A lubrication pump's main line must be open to the tank while the pump rests and shut while it runs. Your piston does this, moved by the pump's pressure against a spring. It must also let the air of a dry pump escape to the tank.

Depths are from the bore's mouth in the valve block.

- Bore: 6 mm, honed, in cast iron. Pump pressure enters at 22.8 mm.
- Line port: 2.5 mm across, centred at 11.
- Tank port: 2.5 mm across, centred at 10, a quarter turn away.
- Outside the mouth: a space 8.5 mm across, with a stop 7.5 mm out; beyond it a 7 mm bore for the spring, open to the tank through a 2.5 mm hole.
- Spring: 5.2 mm inside; 4.2 N at rest, 8.9 N after 5.5 mm.

The line holds up to 30 bar, the pump gives 600 cc/min, and no soft seals are wanted. 1,500 a year.

With no soft seal, the fit does the sealing. I turn the piston from 100Cr6, harden it and grind it to 5.995 mm, so it has 0.005 mm of play at the nominal bore.

A collar, 8 mm across and 2 thick, rests on the block's mouth and meets the stop after 5.5 mm. A 4.6 mm stem centres the spring. On 28.3 mm2 the spring gives 1.5 bar to start and 3.1 at the end.

A groove from 9 to 12.5 mm joins the two ports at rest. After 2.75 mm of travel the land has shut the line port, and at full stroke it overlaps that port by 2.75 mm.

For the air, a 1.5 mm bore runs in from the pump's end to a 0.6 mm cross hole in the groove. Air passes easily. Oil at full flow would need 35 m/s and over 5 bar, so it moves the piston, which closes the way out. A narrow neck under the collar gives the grinding wheel room.

CAD program (build123d, mm):

```python
"""Vent piston."""

from build123d import *

NECK_W = 1
PISTON_BORE = 6
PISTON_L, PISTON_GROOVE, PISTON_WAIST, PISTON_NECK, PISTON_COLLAR, PISTON_STEM = 22, (-12.5, -9), 4, 5.5, (8, 2), (4.6, 4)
PISTON_PLAY = 0.005
PISTON_D = PISTON_BORE - PISTON_PLAY
BLEED_BORE, BLEED_L, BLEED_D, BLEED_Z = 1.5, 12, 0.6, sum(PISTON_GROOVE) / 2
UP, CUT = (Align.CENTER, Align.CENTER, Align.MIN), Mode.SUBTRACT


def rod(d, z0, z1, mode=Mode.ADD):
    with Locations((0, 0, z0)):
        Cylinder(d / 2, z1 - z0, align=UP, mode=mode)


def facing(at, way):
    return Plane(at, z_dir=way).location


with BuildPart() as piston:
    rod(PISTON_D, -PISTON_L, PISTON_GROOVE[0])
    rod(PISTON_WAIST, *PISTON_GROOVE)
    rod(PISTON_D, PISTON_GROOVE[1], -NECK_W)
    rod(PISTON_NECK, -NECK_W, 0)
    rod(PISTON_COLLAR[0], 0, PISTON_COLLAR[1])
    rod(PISTON_STEM[0], PISTON_COLLAR[1], PISTON_COLLAR[1] + PISTON_STEM[1])
    rod(BLEED_BORE, -PISTON_L, BLEED_L - PISTON_L, CUT)
    with Locations(facing((PISTON_WAIST / 2, 0, BLEED_Z), (1, 0, 0))):  # passes the air of a dry pump; oil shifts the piston, which shuts it
        Hole(BLEED_D / 2, PISTON_WAIST / 2)

result = piston.part
```
